- Left half of a robot's tail body; it carries a driven wheel and electronics. Datum: last yaw axis, at axle height; x back, y right, z up (mm).
- Front: fork web at x 34.4, M2.5 threads at y −11, z ±11.
- Left face, y −29: wheel-servo bracket, screws at x 68 and 113, z ±11. The servo's lead comes in at x 61 from above.
- Top, z 31: battery tray, screws at x 42 and 54, y −33.
- Bottom: floor tray 80 × 52 × 3, centre x 79, top z −30, screws at x 43 and 115, y −23.
- Inside: stick computer, 12 high, on z 17, its edge at y −5.8; circuit board on the wall, holes x 103, z 12 and −16.
- Rear: camera 44 × 26, face x 130.5, screw from above at x 122.5, y −16. The tail's hood stands on z 17, screw from below at x 129.5, y −35.5.
- A 5 mm trunk cable comes down outside at x 42.6, y −41, is clamped at z 26 and enters with its plug.
- Wheel loads: 110 N sideways or 55 N upward.
- Two a year.

Splitting the tail on its centre plane leaves each half open, so the board and the inserts go in before the halves close. At two a year, with this many seats in one body, nylon powder printing is the only sensible way.

The wheel's load enters through the left wall and leaves through the front flange. The flange is 5 mm thick and the wall 3.5 below the computer; beside the computer it thins to 2.5. Only the right half needs that room, as the computer lies against its wall; here it is 20 mm away, and 3.5 would fit as well. Bosses behind the bracket's four screws add 1.5 mm, which gives their inserts seats 5 mm deep. I estimate 25 MPa at 110 N, about half of what PA12 bears; to be tested.

The servo's lead drops into a notch from above, whose root is rounded at 2.5 mm because it cuts the loaded wall. An ear outside the wall carries the battery tray and a seat for the trunk's clamp. The trunk then enters through a 12 × 15 mm window, which passes its plug. Two short fences stop the computer from sliding left.

The part in build123d (millimetres):

```python
"""Left tail shell."""

from build123d import *

LINK = 90.5
SERVO_L = 65.1
SERVO_NOSE = 13
SERVO_BACK = SERVO_NOSE - SERVO_L
HORN_Z = 26
SHEET = 2
FORK_T = 3
M25_CLEAR = 2.7
M25 = 2.5
TAPPING_PILOT = 1.7
M25_MEDIUM = 2.9  # ISO 273 medium, where screws far apart pass a printed piece
WEB_X = LINK + SERVO_BACK - 2 * SHEET  # where the fork's web meets the front flange
WEB_HOLES = [(y, z) for y in (-11, 11) for z in (-11, 11)]
FORK_Y = HORN_Z + FORK_T
MOUNT_HOLES = [(x, z) for x in (-22.5, 22.5) for z in (-11, 11)]
TRUNK = 5
CLAMPED = 0.9
CLAMP_Z = (-3, 5)
CLAMP_HALF = 8.2
CLAMP_FLARE = 5.4
CLAMP_SEAT, CLAMP_SLOPE, CLAMP_EAR, CLAMP_EAR_T, CLAMP_SCREWS = 3.6, 30, 2.6, 2, [(-5.8, 0), (5.8, 0)]  # its screws slope, so a driver clears the wheel
PCB_T = 1.6
CARD_HOLES = [(-14, -15), (14, -15)]
SKID_Z = -33.5
WALL = 2.5
CAMERA = (16, 74, 26)
REAR_CAMERA_W, REAR_CAMERA_SCREWS, REAR_CAMERA_SUNK = 44, [(-8, -16), (-8, 16)], 3  # its bezel stays inside the tyres' circle
LINTEL_Z = 17
TRAY, TRAY_HOLES = (80, 52, 3), [(x, y) for x in (-36, 36) for y in (-23, 23)]
TRAY_RECESS, TRAY_GAP, TRAY_RIM, TRAY_OPENING, TRAY_POST_H = 0.5, 0.3, 3, (67, 46), 9  # it lies in a rebate in the underside, on a ledge all round
FLOOR_Z, CHIN_Z = SKID_Z + TRAY_RECESS + TRAY[2], -19
TAIL_REAR, TAIL_TOP, COWL_X, COWL_HALF, TAIL_TRAY_X = 133.5, 31, 117.5, 41, 79
TAIL_WALL = 3.5
LEAD_NOTCH, LEAD_NOTCH_R = (58, 63.5, 11), 2.5  # a wheel servo's lead is laid into it from above: its sides and its rounded root
TAIL_CARD = (88, 21, -2)  # the boards lie with their sockets forward, under the stick computer
TAIL_CLAMP, TRUNK_WINDOW = (42.6, -41, 26), (44, 56, -6, 9)  # the trunk comes down left of the battery lid, and passes the wall through a window that takes its plug
STICK = (88, 32, 12)
STICK_X = 84
STICK_Y = 10.2
TAIL_FLANGE = 5
LID_FLANGE = 37
LID_SCREWS = [(x, y) for x in (42, 54) for y in (-33, 33)]
TAIL_HOOD_SCREWS = [(129.5, -35.5), (129.5, 35.5)]
CUT = Mode.SUBTRACT


def plan(z):
    """Sketch plane (x, y) at height z; its normal is +z."""
    return Plane.XY.offset(z)


def side(y):
    """Sketch plane (x, z) at y; its normal is -y."""
    return Plane.XZ.offset(-y)


def cross(x):
    """Sketch plane (y, z) at x; its normal is +x."""
    return Plane.YZ.offset(x)


def block(x0, x1, y0, y1, z0, z1, mode=Mode.ADD):
    with Locations(((x0 + x1) / 2, (y0 + y1) / 2, (z0 + z1) / 2)):
        Box(abs(x1 - x0), abs(y1 - y0), abs(z1 - z0), mode=mode)


def rounds(plane, spots, d, length, mode=Mode.ADD):
    """Posts, or with CUT holes, from a plane along its normal."""
    with BuildSketch(plane) as circles:
        with Locations(*spots):
            Circle(d / 2)
    extrude(circles.sketch, amount=length, dir=plane.z_dir, mode=mode)


def outline(plane, corners, radius=0, inset=0):
    """A polygon, drawn in by inset, with rounded corners. A corner (u, v, r) has a radius of its own."""
    points = [c[:2] for c in corners]
    clockwise = sum(a[0] * b[1] - a[1] * b[0] for a, b in zip(points, points[1:] + points[:1])) < 0
    with BuildSketch(plane) as sketch:
        Polygon(*(points[::-1] if clockwise else points), align=None)
        for corner in corners:
            if r := corner[2] if len(corner) > 2 else radius:
                fillet(sketch.vertices().sort_by_distance((*corner[:2], 0))[0], r)
        if inset:
            offset(amount=-inset, kind=Kind.INTERSECTION)
    return sketch.sketch


def rectangle(u0, u1, v0, v1):
    return [(u0, v0), (u1, v0), (u1, v1), (u0, v1)]


def turned(profile):
    """A body of revolution about z from corners (diameter, z) or (diameter, z, fillet)."""
    with BuildPart() as body:
        revolve(outline(Plane.XZ, [(c[0] / 2, *c[1:]) for c in profile]), axis=Axis.Z)
    return body.part


def insert_hole(plane, spots, way):
    """Seats for M2.5 heat-set inserts, along the plane's normal (way 1) or against it."""
    rounds(plane, spots, M25 + 1, way * 5, CUT)


CLAMP_BORE = CLAMPED * TRUNK


def clamp_face(at):
    """The sloping face on which a trunk clamp is screwed; at lies on the trunk's axis."""
    return Plane(Pos(*at) * Pos(0, CLAMP_SEAT, 0) * Rot(90 - CLAMP_SLOPE, 0, 0))


def clamp_edge(up, out=0):
    """(y, z) from the trunk's axis, of a point so far up that face and out from it."""
    return tuple(clamp_face((0, 0, 0)).from_local_coords((0, up, out)))[1:]


def clamp_flare(at):
    top = CLAMP_Z[1]
    with Locations(at):
        add(turned([(0, top - 1), (CLAMP_BORE - 0.2, top - 1), (CLAMP_FLARE, top), (0, top)]), mode=CUT)


def clamp_seat(at):
    """A boss for the clamp's screws, and the tongue that it squeezes the trunk against. Both stand behind the plug's way in."""
    (x, y, z), face, foot = at, clamp_face(at), clamp_edge(-CLAMP_EAR)
    boss = [foot, clamp_edge(CLAMP_EAR), clamp_edge(CLAMP_EAR, -5), (10, -2.5), (10, -5), (7, -5), (4.4, -3.4), (foot[0], -3.4)]
    extrude(outline(face, rectangle(-CLAMP_HALF - 0.3, CLAMP_HALF + 0.3, -CLAMP_EAR, CLAMP_EAR + 0.3)), amount=CLAMP_EAR_T, mode=CUT)
    extrude(outline(cross(x - CLAMP_HALF), [(y + u, z + v) for u, v in boss]), amount=2 * CLAMP_HALF)
    block(x - CLAMP_BORE / 2 + 0.3, x + CLAMP_BORE / 2 - 0.3, y + CLAMP_BORE / 2, y + CLAMP_BORE / 2 + 3, z + CLAMP_Z[0], z + CLAMP_Z[1])
    clamp_flare(at)
    rounds(face, CLAMP_SCREWS, TAPPING_PILOT, -5.2, CUT)


def tray_seat(at, screws):
    """The rebate, the opening inside its ledge, and the screw posts for the floor tray, whose top lies at `at`."""
    face = Plane(at)
    with BuildSketch(face) as rebate:
        RectangleRounded(TRAY[0] + 2 * TRAY_GAP, TRAY[1] + 2 * TRAY_GAP, 3)
    extrude(rebate.sketch, amount=SKID_Z - FLOOR_Z, mode=CUT)
    with BuildSketch(face) as opening:
        Rectangle(*TRAY_OPENING)
    extrude(opening.sketch, amount=WALL, mode=CUT)
    rounds(face, screws, 5.5, TRAY_POST_H)
    rounds(face, screws, TAPPING_PILOT, TRAY_POST_H - 1.5, CUT)


TAIL_TRAY = Pos(TAIL_TRAY_X, 0, FLOOR_Z)


def tail_posts(at, holes):
    """Posts on the right wall for a board that lies with its top edge forward."""
    x, y, z = at
    spots, wall = [(x - v, z + u) for u, v in holes], FORK_Y - WALL
    rounds(side(wall), spots, 5.5, wall - y - PCB_T)
    rounds(side(FORK_Y), spots, TAPPING_PILOT, FORK_Y - y, CUT)


def tail_shell():  # the right half, in the tail link's frame
    wall, flange, window, seam = FORK_Y - WALL, WEB_X + TAIL_FLANGE, CAMERA[2] / 2, 0.3
    heel, ledge = TAIL_TRAY_X + TRAY[0] / 2 + TRAY_RIM, FLOOR_Z + WALL
    skin = [(WEB_X, TAIL_TOP), (WEB_X, SKID_Z + 1.5), (WEB_X + 2.5, SKID_Z), (heel, SKID_Z, 4), (TAIL_REAR, CHIN_Z, 6), (TAIL_REAR, LINTEL_Z),
            (COWL_X, LINTEL_Z), (COWL_X, TAIL_TOP)]
    room = [(flange, TAIL_TOP), (flange, ledge), (heel, ledge), (TAIL_REAR - WALL, CHIN_Z + 1), (TAIL_REAR - WALL, window), (COWL_X, window), (COWL_X, TAIL_TOP)]
    mounts, camera = [(LINK + x, z) for x, z in MOUNT_HOLES], [(TAIL_REAR - REAR_CAMERA_SUNK + x, y) for x, y in REAR_CAMERA_SCREWS if y > 0]
    stick_end = STICK_X + STICK[0] / 2 + 0.3
    with BuildPart() as shell:
        extrude(outline(side(FORK_Y), skin), amount=FORK_Y - seam)
        extrude(outline(side(FORK_Y - TAIL_WALL), room), amount=wall, mode=CUT)
        block(flange, COWL_X, 0, wall, LINTEL_Z - 1, TAIL_TOP, CUT)  # room for the stick computer
        # the rear camera's window, and the ledge that the hood is screwed to
        block(COWL_X, TAIL_REAR, wall, COWL_HALF, window, LINTEL_Z)
        block(COWL_X, TAIL_REAR, 0, REAR_CAMERA_W / 2 + 0.3, -window - 0.4, window, CUT)
        rounds(plan(LINTEL_Z), TAIL_HOOD_SCREWS[1:], M25_MEDIUM, window - LINTEL_Z, CUT)
        rounds(plan(LINTEL_Z), camera, M25_CLEAR, window - LINTEL_Z, CUT)
        rounds(plan(LINTEL_Z), camera, 5.4, -2, CUT)
        # a ledge and an end fence for the stick computer
        block(flange, flange + 7, seam, wall, LINTEL_Z - 2.5, LINTEL_Z)
        block(stick_end, stick_end + 2, seam, STICK[1] / 2, LINTEL_Z, LINTEL_Z + 8)
        # the ear under the battery tray
        block(flange - 1, 58, wall, LID_FLANGE, TAIL_TOP - 6, TAIL_TOP)
        insert_hole(plan(TAIL_TOP), [c for c in LID_SCREWS if c[1] > 0], -1)
        extrude(outline(side(FORK_Y), rectangle(*LEAD_NOTCH, 2 * TAIL_TOP), LEAD_NOTCH_R), amount=TAIL_WALL, mode=CUT)
        rounds(side(wall), mounts, 7, 2.5)
        rounds(side(FORK_Y), mounts, M25 + 1, 5, CUT)
        tail_posts(TAIL_CARD, CARD_HOLES)
        tray_seat(TAIL_TRAY, [c for c in TRAY_HOLES if c[1] > 0])
        rounds(cross(WEB_X), [c for c in WEB_HOLES if c[0] > 0], M25_CLEAR, TAIL_FLANGE, CUT)
    return shell.part


fence, (_, clamp_y, clamp_z) = STICK_Y - STICK[1] / 2 - 0.3, TAIL_CLAMP
with BuildPart() as shell:
    add(mirror(tail_shell(), about=Plane.XZ, mode=Mode.PRIVATE))
    block(WEB_X, TAIL_CLAMP[0] + CLAMP_HALF, clamp_y + 7, -FORK_Y, clamp_z - 5, TAIL_TOP)  # the trunk's clamp sits on the ear
    clamp_seat(TAIL_CLAMP)
    insert_hole(plan(TAIL_TOP), LID_SCREWS[:1], -1)
    extrude(outline(side(TAIL_WALL - FORK_Y), rectangle(*TRUNK_WINDOW), 3), amount=TAIL_WALL, mode=CUT)
    for x in (WEB_X + TAIL_FLANGE, COWL_X + 4):  # fences keep the stick computer against the right wall
        block(x, x + 7, fence - 2, fence, LINTEL_Z, LINTEL_Z + 8)

result = shell.part
```
